- Closes the rear of a brushless motor and holds the rotor's rear bearing. Datum: the rear end face of the motor tube; distances run backward from it.
- Tube: 56 mm outside, 52 mm bore.
- Bearing 608 (8 x 22 x 7), from 0 to 7 mm; its outer ring must slide endways. The shaft ends level with its rear face.
- Wave washer, 21.6 x 17.8 mm, behind the bearing: presses with 30 N when squeezed to 1.2 mm.
- Three M3 x 65 cap screws on a 47 mm circle, 120° apart. Their thread starts 55 mm ahead of the datum and is 7 mm long.
- Soldered leads lie in the tube just ahead of the datum and need room there.
- Nothing may stand more than 25 mm behind the datum.
- Dusty rooms, IP40. Yearly need: 1,500.

I turn it from 6061-T6 bar, with spigot and bearing seat in one chucking so that the rotor stays central in the tube.

The seat is 22.015 mm, loose enough for the outer ring to slide under the washer's 30 N. It is 8.2 mm deep: 7 for the bearing and 1.2 for the washer. A relief 17 mm across goes 1 mm deeper. Together that is 9.2 mm, more than the 8 mm plate, so a boss 25 mm across and 2.5 high closes the back with 1.3 mm of metal. Thickening the whole plate would only add mass.

The spigot is 51.95 mm across and 2 high, hollowed to 40 mm to leave room for the leads. The screw heads sit in 6 mm counterbores, 4.3 deep. They lie below the surface, and the screws reach 6.3 mm into their thread.

CAD program (CadQuery, mm):

```python
"""Rear cap. z = 0 is the plate's rear face, with +z forward into the tube; the tube's rear end face (the datum) is at z = 8."""

import cadquery as cq

BODY_D = 56
REAR_L = 8
EDGE = 0.3  # chamfer of turned edges
SEAM = 0.2  # chamfer where two housing pieces meet
SLIP = 0.05
SPIGOT_H = 2
TUBE_BORE = 52
BOSS_D, BOSS_H, LEAD_ROOM = 25, 2.5, 40  # behind the rear bearing, and a recess for the leads before it
SCREW_HOLE = 3.4
COUNTERBORE = 6
TIE_CIRCLE = 47
TIE_SEAT = 4.3
MOTOR_OD = 22
MOTOR_W = 7
REAR_SEAT = MOTOR_OD + 0.015  # G6: the rear bearing slides under the wave washer
RELIEF_D, RELIEF_H = 17, 1  # clears the inner ring
WAVE_H = 1.2
SLOTS = 6
TOOTH_ANGLES = [15 + 360 / SLOTS * i for i in range(SLOTS)]
TIE_ANGLES = TOOTH_ANGLES[::2]

front = REAR_L + SPIGOT_H
floor = REAR_L - MOTOR_W - WAVE_H

# body
cap = (
    cq.Workplane("XY")
    .circle(BODY_D / 2)
    .extrude(REAR_L)
    .faces("<Z").edges().chamfer(EDGE)
    .faces(">Z").edges().chamfer(SEAM)
)

# boss
cap = (
    cap.faces("<Z").workplane()
    .circle(BOSS_D / 2)
    .extrude(BOSS_H)
    .faces("<Z").edges().chamfer(EDGE)
)

# bearing seat and relief
cap = (
    cap.faces(">Z").workplane()
    .cboreHole(RELIEF_D, REAR_SEAT, REAR_L - floor, depth=REAR_L - floor + RELIEF_H)
    .faces(">Z").edges(cq.selectors.RadiusNthSelector(0)).chamfer(EDGE)
)

# spigot around the lead room
cap = (
    cap.faces(">Z").workplane()
    .circle((TUBE_BORE - SLIP) / 2)
    .circle(LEAD_ROOM / 2)
    .extrude(SPIGOT_H)
    .faces(">Z").edges().chamfer(EDGE)
)

# tie screws, counterbored from behind
ties = cq.Workplane("XY").polarArray(TIE_CIRCLE / 2, TIE_ANGLES[0], 360, len(TIE_ANGLES))
cap = cap.cut(ties.circle(SCREW_HOLE / 2).extrude(front))
cap = cap.cut(ties.circle(COUNTERBORE / 2).extrude(TIE_SEAT))

result = cap
```
